A gloved thumb moves a motorcycle's light switch by this piece, 4 mm to each side of its middle position, and may shove it with 100 N inward, lengthwise or upward. From the middle of the switch case's inner floor, with depth counted into the housing, the case's outer face is at −1.2 mm and the housing's front at −3.7 mm; the window is 30.5 mm long, reaches 9.4 mm above and 8.4 mm below the middle, and its ends must stop the travel. The piece is fitted from outside, by hand, to a sliding carrier that offers a stem 2.3 × 5.4 mm reaching out to −6 mm, and two slots 4.05 mm long, 4.5 to 5.9 mm above and below the middle, with ledges facing inward at 3.5 mm. It lives outdoors; 100,000 a year.

The window and the travel set the length: 30.5 less 8 mm, less 0.1 mm of play, gives 22.4 mm, so the knob itself meets the window's ends. The height is 14.8 mm.

A ridge 4.4 mm wide across the top stands 4.9 mm out of the housing, and the thumb pushes on its flanks, which run into the wings with a 3.4 mm radius.

Thumb force should not go through snap hooks. A socket in the ridge fits over the stem with about 0.05 mm on each side and takes the lengthwise and upward push. The back lies 0.2 mm off the case, which takes an inward push.

Two prongs, 3.8 mm wide and 0.9 mm thick, only keep the knob on. Their 0.4 mm barbs bend them by about 0.37 mm over 5 mm: 1.5 × 0.9 × 0.37 / 25 = 2 % strain, once, which ABS allows. The mould parts at the back, and two slides free the barbs. The mould also sets the width of the ridge's top. The ridge is 4.5 mm wide where the radii end; with a top of 4.6 mm, each flank would lean outward by 0.05 mm over 1.9 mm and catch. The top of 4.4 mm gives the flanks 1.5° of draft.

The model, in CadQuery:

```python
"""Light knob."""

import math

import cadquery as cq

FINE_DRAFT = 0.5
KNOB_L, KNOB_H, KNOB_BACK, WING_Z, RIDGE_W, RIDGE_Z, RIDGE_R = 22.4, 14.8, -1.4, -4, 4.6, -8.6, 3.4
RIDGE_TOP = 4.4  # RIDGE_W places the radii, which end 4.5 apart; the narrower top gives the flanks draft
PRONG_W, PRONG_T, PRONG_Y, BARB, BARB_Z = 3.8, 0.9, 5.85, 0.4, 3.6
STEM_W = 2.3
STEM_H = 5.4
CARRIER_T = 4.8

half, ridge = KNOB_L / 2, RIDGE_W / 2

# the blend turns 80 degrees from the wing down to the ridge
heading = math.atan2(0.2, ridge + RIDGE_R - (half - 0.05))
chord = 2 * RIDGE_R * math.sin(math.radians(40))
chord_angle = heading + math.radians(40)

knob = (
    cq.Workplane("XZ")
    .moveTo(0, KNOB_BACK)
    .lineTo(half, KNOB_BACK)
    .lineTo(half - 0.05, WING_Z - 0.2)
    .lineTo(ridge + RIDGE_R, WING_Z)
    .tangentArcPoint((chord * math.cos(chord_angle), chord * math.sin(chord_angle)), relative=True)
    .lineTo(RIDGE_TOP / 2, RIDGE_Z)
    .lineTo(0, RIDGE_Z)
    .mirrorY()
    .extrude(KNOB_H, both=True)
)
side_profile = (
    cq.Workplane("YZ")
    .polyline([
        (-KNOB_H / 2, KNOB_BACK),
        (-KNOB_H / 2 + 0.1, WING_Z - 0.5),
        (-KNOB_H / 2 + 1.1, RIDGE_Z),
        (KNOB_H / 2 - 1.1, RIDGE_Z),
        (KNOB_H / 2 - 0.1, WING_Z - 0.5),
        (KNOB_H / 2, KNOB_BACK),
    ])
    .close()
    .extrude(15, both=True)
)
knob = knob.intersect(side_profile).faces("<Z").edges().fillet(0.5)

# for the stem
socket = (
    cq.Workplane("XY", origin=(0, 0, KNOB_BACK))
    .workplane(invert=True)
    .placeSketch(cq.Sketch().rect(STEM_W + 0.1, STEM_H + 0.1).vertices().fillet(0.5))
    .extrude(KNOB_BACK - (RIDGE_Z + 1.8), taper=FINE_DRAFT)
)
knob = knob.cut(socket)

prong_width = (
    cq.Workplane("XY", origin=(0, 0, KNOB_BACK))
    .rect(PRONG_W + 0.08, 20)
    .extrude(CARRIER_T - KNOB_BACK, taper=FINE_DRAFT)
)
for side in (-1, 1):
    prong = [
        (PRONG_Y - PRONG_T - 0.1, KNOB_BACK),
        (PRONG_Y, KNOB_BACK),
        (PRONG_Y, BARB_Z),
        (PRONG_Y + BARB, BARB_Z),
        (PRONG_Y + BARB, BARB_Z + 0.2),
        (PRONG_Y - 0.3, CARRIER_T),
        (PRONG_Y - PRONG_T + 0.15, CARRIER_T),
        (PRONG_Y - PRONG_T, BARB_Z),
    ]
    knob = knob.union(
        cq.Workplane("YZ")
        .polyline([(side * y, z) for y, z in prong])
        .close()
        .extrude(PRONG_W, both=True)
        .intersect(prong_width)
    )

result = knob
```
